This fastener is the pivot of a drone's folding rotor blade. Take the top face of the motor's steel bell as z 0.

The bell is 1.6 mm thick there and tapped M1.6, with the first 0.45 mm bored out to 1.7 mm. The motor's windings pass 0.2 mm below the bell, so nothing may stick through. The nylon blade has a 2.6 mm bore. The length to be held is 3.85 mm, and above it the blade has a counterbore of 4.2 mm, 0.95 mm deep. The blade must swing freely with 0.1 to 0.2 mm of end play, however hard the customer tightens.

At full speed the blade pulls sideways with 25 N, about 2.5 mm above the bell. Customers change blades with a small cross-head screwdriver. Each drone has eight, so we need 800,000 a year.

The blade's pull bends the pivot with 25 x 2.5 = 63 N·mm. A bare M1.6 thread, 1.17 mm at its root, would see about 400 MPa, too much for a soft steel. So I give it a shoulder of 2.4 mm that bottoms on the bell. The shoulder sees 46 MPa, and about 140 N of tightening keeps it seated, or 110 MPa in the thread.

The shoulder is 4.0 mm long against 3.85 mm of blade, so the 0.15 mm of play stays whatever the torque. The thread ends 1.6 mm down, level with the bell's inner face. The head is 4.0 mm across and 1.1 mm high, lies mostly in the counterbore, and has a cross recess.

At 800,000 a year, turning would make chips of most of the bar. I have it headed from C10C wire, with a rolled thread and nickel plating against rust.

The part in build123d (millimetres):

```python
"""Blade screw. M1.6 shoulder screw with a cross recess; z = 0 is the shoulder that bottoms on the bell."""

import math
from build123d import *

SCREW_SHOULDER = 2.4
SCREW_GRIP = 4.0


def outline(points, inset=0.0, z=0.0, plane=Plane.XY):
    """The sketch through corners (x, y, radius), moved inward by inset, at height z over the plane."""
    if sum(a[0] * b[1] - a[1] * b[0] for a, b in zip(points, points[1:] + points[:1])) < 0:
        points = points[::-1]
    corners, runs = [Vector(p[0], p[1], z) for p in points], []
    for k, corner in enumerate(corners):
        come, go = (corner - corners[k - 1]).normalized(), (corners[(k + 1) % len(corners)] - corner).normalized()
        turn = math.atan2(come.cross(go).Z, come.dot(go))
        inward = Vector(0, 0, 1).cross(come + go).normalized()
        corner = corner + inward * (inset / math.cos(turn / 2))
        if len(points[k]) > 2 and points[k][2]:
            radius = max(points[k][2] - inset * math.copysign(1, turn), 0.2)
            reach, rise = radius * math.tan(abs(turn) / 2), math.copysign(radius / math.cos(turn / 2) - radius, turn)
            runs.append([corner - come * reach, corner + inward * rise, corner + go * reach])
        else:
            runs.append([corner])
    edges = []
    for run, following in zip(runs, runs[1:] + runs[:1]):
        edges += [Edge.make_three_point_arc(*run)] if len(run) > 1 else []
        edges.append(Edge.make_line(run[-1], following[0]))
    return plane * Face(Wire(edges))


def cross(width=0.55, span=2.2):
    w, s = width / 2, span / 2
    return [p for x, y in ((1, 0), (0, 1), (-1, 0), (0, -1)) for p in ((x * s + y * w, y * s - x * w), (x * s - y * w, y * s + x * w), (x * w - y * w, y * w + x * w))]


SCREW_PROFILE = [(0, -1.6), (0.6, -1.6), (0.8, -1.4), (0.8, 0), (SCREW_SHOULDER / 2, 0), (SCREW_SHOULDER / 2, SCREW_GRIP), (2, SCREW_GRIP), (2, SCREW_GRIP + 0.7), (1.6, SCREW_GRIP + 1.1), (0, SCREW_GRIP + 1.1)]

with BuildPart() as screw:
    revolve(outline(SCREW_PROFILE, plane=Plane.XZ), Axis.Z)
    extrude(outline(cross(), z=SCREW_GRIP + 0.2), 1, mode=Mode.SUBTRACT)

result = screw.part
```
